This piece joins the foot of a child's brace to the leg, outside the ankle. It also holds the stops that set the ankle's angle. One design must serve left and right.

Datum: the ankle axis and the joint's mid-plane; y up, z outward.
- From above comes a leaf 4 mm thick with a 0.3 mm washer on each side. It turns within 20 degrees each way and reaches 8.1 mm below the axis.
- Pivot: a 6 mm screw from outside with a 90 degree head, and M6 × 0.5 at its inner end.
- Stops: hard pins 4 × 18 mm, 10.6 mm in front of and behind the axis, tops at y −4.5. Each stands on an M5 × 12 set screw and must move 3.6 mm each way.
- Below, a stirrup 12 × 4 mm has its inner face at z −1 at y −14, leaning outward 7 degrees going down. It has countersunk M4 holes 10 and 30 mm on from there.
- Load 20 N m, up to 2.0 kN on one pin. Sweat and rain; low mass; 80 a year.

Front and rear are alike, so turning the fork round makes it fit the other leg. It is titanium grade 2, milled from 11 mm thick, for low mass and no rust.

A disc cutter opens a slot of 4.7 mm down to 9 mm below the axis, which leaves 0.9 mm under the leaf at full tilt.

Lower down, the body widens to 30 mm round the stops. Each bore is reamed to 4.03 mm over the last 9.2 mm, in line with 12.8 mm of M5 thread from below. The pin takes the sideways rubbing, and the screw is only pressed. With the screw backed out by 3.6 mm, 4.9 mm of thread still holds.

The tail is 16 mm wide, with a channel for the stirrup that opens outward. Its flanks take the moment, and two tapped M4 holes take the screws. Where the tail leaves the body its modulus is about 270 mm³, so 20 N m gives at most 74 MPa, against a yield near 275.

The part in CadQuery (millimetres):

```python
"""Ankle fork."""

import math
import cadquery as cq

LEFT, RIGHT = 1, -1
SIDES = (LEFT, RIGHT)
BAR_W = 12
CHANNEL_FROM = 1.5
BAR_HOLES = (10, 30)
TAIL_L = 38
STIRRUP_SPLAY = 7
M4 = 4
M5 = 5
CORNER_R = 2.5
FORK_T = 11
TONGUE_T = 4
SLIDE_WASHER_T = 0.3
PIN_D = 6
PIN_HEAD = 9
KNEE_BAR_W = 16
ANKLE_R = 13
ANKLE_FLOOR = 9
ANKLE_BODY = 31
ANKLE_BODY_W = 30
STOP_AT = 10.6
STOP_BORE = 4.03
STOP_THREAD = 12.8

# The end that takes the bar; the stirrup runs down outside the foot
TAIL_SHOULDER = -14  # where it begins, below the axis
TAIL_FLOOR = -1  # of the channel at the shoulder, measured outward
TAIL_WEB = 4  # behind the floor
TAIL_END = TAIL_SHOULDER - TAIL_L


def sin(degrees):
    return math.sin(math.radians(degrees))


def cos(degrees):
    return math.cos(math.radians(degrees))


SLOT_W = TONGUE_T + 2 * SLIDE_WASHER_T + 0.1


def polar(radius, degrees):
    return radius * cos(degrees), radius * sin(degrees)


def channel_face():
    """It flares at the tail's end, to lead the bar in, and runs on past it."""
    half = [(CHANNEL_FROM, BAR_W / 2), (TAIL_L - 2, BAR_W / 2), (TAIL_L + 2, BAR_W / 2 + 1), (TAIL_L + 10, BAR_W / 2 + 1)]
    corners = [*[(x, -y) for x, y in half], *half[::-1]]
    return cq.Sketch().polygon([*corners, corners[0]]).vertices().fillet(CORNER_R)


def tail_cuts(start):
    """What is cut from the tail: its back from the start on, the channel, and the holes; they are tapped where the screws come through the bar."""
    # On the channel's floor at the shoulder: x runs along the bar, and z out of the channel
    seat = cq.Plane(
        origin=(0, TAIL_SHOULDER, TAIL_FLOOR),
        xDir=(0, -cos(STIRRUP_SPLAY), sin(STIRRUP_SPLAY)),
        normal=(0, sin(STIRRUP_SPLAY), cos(STIRRUP_SPLAY)),
    )
    stop = TAIL_L + 20
    back = (
        cq.Workplane(seat)
        .workplane(offset=-TAIL_WEB)
        .moveTo((start + stop) / 2, 0)
        .rect(stop - start, 40)
        .extrude(-16)
    )
    channel = cq.Workplane(seat).placeSketch(channel_face()).extrude(10)
    holes = (
        cq.Workplane(seat)
        .pushPoints([(far, 0) for far in BAR_HOLES])
        .circle(M4 / 2)
        .extrude(2 * TAIL_WEB, both=True)
    )
    return back.union(channel).union(holes)


def ankle_fork_body():
    """Lower down, the body widens round the stops"""
    half = [polar(ANKLE_R, 8), (ANKLE_BODY_W / 2, -ANKLE_FLOOR), (ANKLE_BODY_W / 2, -ANKLE_BODY)]
    wide = (
        cq.Workplane("XY")
        .polyline([*[(-x, y) for x, y in half], *half[::-1]])
        .close()
        .extrude(FORK_T / 2, both=True)
    )
    tail = (
        cq.Workplane("XY")
        .moveTo(0, TAIL_END / 2)
        .rect(KNEE_BAR_W, -TAIL_END)
        .extrude(FORK_T / 2, both=True)
    )
    return (
        cq.Workplane("XY")
        .circle(ANKLE_R)
        .extrude(FORK_T / 2, both=True)
        .union(wide)
        .union(tail)
        .edges("|Z")
        .filter(lambda e: abs(e.Center().y + ANKLE_BODY) < 0.1 and abs(e.Center().x) < KNEE_BAR_W / 2 + 0.1)
        .fillet(CORNER_R)
    )


def stop_bore(diameter, end):
    """Both stops' bores, from below the body up to the end."""
    return (
        cq.Workplane("XZ", origin=(0, -ANKLE_BODY - CORNER_R, 0))
        .pushPoints([(x * STOP_AT, 0) for x in SIDES])
        .circle(diameter / 2)
        .extrude(-(CORNER_R + end))
    )


ANKLE_TAIL_FROM = ANKLE_BODY + TAIL_SHOULDER + CORNER_R  # along the channel

# Two cheeks on a solid body
slot = cq.Workplane("XY", origin=(0, -ANKLE_FLOOR, 0)).box(80, 40 + ANKLE_FLOOR, SLOT_W, centered=(True, False, True))

result = (
    ankle_fork_body()
    .faces(">Z")
    .workplane(origin=(0, 0, 0))
    .cskHole(PIN_D, PIN_HEAD, 90)  # H7 in the outer cheek, M6 x 0.5 in the inner one
    .cut(slot)
    .cut(tail_cuts(ANKLE_TAIL_FROM))
    .cut(stop_bore(M5, STOP_THREAD))
    .cut(stop_bore(STOP_BORE, ANKLE_BODY))  # M5, then reamed to 4.03 so that the pin slides; 4 H7 could grip it
)
```
